- A cord's pull enters a small plastic plug through this part, which the plug's rear cap is moulded around.
- Datum: the back face of the cap, x = 0, with x toward the cord.
- Cap: 4.47 mm square outside. It can surround the part from x = -6 to 0; ahead of that is a bore of about 1.8 mm.
- Crimp sleeve: x = 0 to 7.5, closing to a 2.8 mm bore. It clamps aramid yarn over the first 4 mm and the cord's jacket over the rest.
- Jacket: 2.85 mm outside, 1.9 mm inside, to be squeezed by about 30 % of its wall.
- A 0.9 mm buffered fibre passes through and must stay free.
- Load: 50 N pull, and twist from the cord.
- Quantity: 400,000 a year.

A plastic tail would creep under the crimp, so this is brass C360, nickel plated. It is turned from 3.0 mm hexagon bar, whose flats are left for 1.2 mm at the front and stop it turning in the cap. Two grooves, 1.0 mm wide and 2.4 mm across, fill with plastic. Together with the hexagon's back face they bear on 4.9 mm², or 10 MPa at 50 N.

Behind the cap the tube is 2.8 mm across and knurled for the yarn, to x = 4. From there a 2.2 mm spout goes into the jacket. The jacket's wall stretches to 0.43 mm on it, and the sleeve leaves 0.30 mm, which is the 30 % asked for. The last 0.6 mm tapers to 1.9 mm, to enter the jacket. The 1.5 mm bore clears the fibre and leaves 0.35 mm of wall in the spout. One chucking does it all, spout outward.

CAD program (FreeCAD, mm):

```python
"""LC anchor tube. Hexagon and grooves key it in the rear cap; behind the cap it is knurled for the yarn (the knurl is not drawn).

The cap's back face, x = 0 in the brief, lies at x = 20 here.
"""

import FreeCAD as App
import Part
from FreeCAD import Vector
import math

EDGE = 0.15
LEAD_IN = 0.6  # length of the cone at the spout's tip
JACKET_BORE = 1.9
ANCHOR_D, ANCHOR_BORE, ANCHOR = 2.8, 1.5, (14.0, 24.0)
ANCHOR_HEX, ANCHOR_HEX_L = 3.0, 1.2
ANCHOR_GROOVE_D, ANCHOR_GROOVE_W, ANCHOR_GROOVES = 2.4, 1.0, (16.0, 18.0)
LC_SPOUT_D, LC_SPOUT = 2.2, (ANCHOR[1], 27.5)  # the sleeve squeezes the jacket on it by 30 %

X_AXIS = Vector(1, 0, 0)

front, shoulder = ANCHOR
tip = LC_SPOUT[1]

# Round body with its spout
profile = Part.makePolygon([
    Vector(front, 0, 0),
    Vector(front, ANCHOR_D / 2, 0),
    Vector(shoulder - EDGE, ANCHOR_D / 2, 0),
    Vector(shoulder, ANCHOR_D / 2 - EDGE, 0),
    Vector(shoulder, LC_SPOUT_D / 2, 0),
    Vector(tip - LEAD_IN, LC_SPOUT_D / 2, 0),
    Vector(tip, JACKET_BORE / 2, 0),
    Vector(tip, 0, 0),
    Vector(front, 0, 0),
])
anchor = Part.Face(profile).revolve(Vector(0, 0, 0), X_AXIS, 360)

# Hexagon, ANCHOR_HEX across the flats, with corners on the Y axis
corner_r = ANCHOR_HEX / 2 / math.cos(math.pi / 6)
corners = [
    Vector(front, corner_r * math.cos(i * math.pi / 3), corner_r * math.sin(i * math.pi / 3))
    for i in range(6)
]
hexagon = Part.Face(Part.makePolygon(corners + corners[:1])).extrude(X_AXIS * ANCHOR_HEX_L)
anchor = anchor.fuse(hexagon)

# Grooves
for x in ANCHOR_GROOVES:
    start = Vector(x, 0, 0)
    groove = Part.makeCylinder(ANCHOR_HEX / 2, ANCHOR_GROOVE_W, start, X_AXIS).cut(
        Part.makeCylinder(ANCHOR_GROOVE_D / 2, ANCHOR_GROOVE_W, start, X_AXIS)
    )
    anchor = anchor.cut(groove)

# Bore
bore = Part.makeCylinder(ANCHOR_BORE / 2, tip - front, Vector(front, 0, 0), X_AXIS)
result = anchor.cut(bore).removeSplitter()
Part.show(result)
```
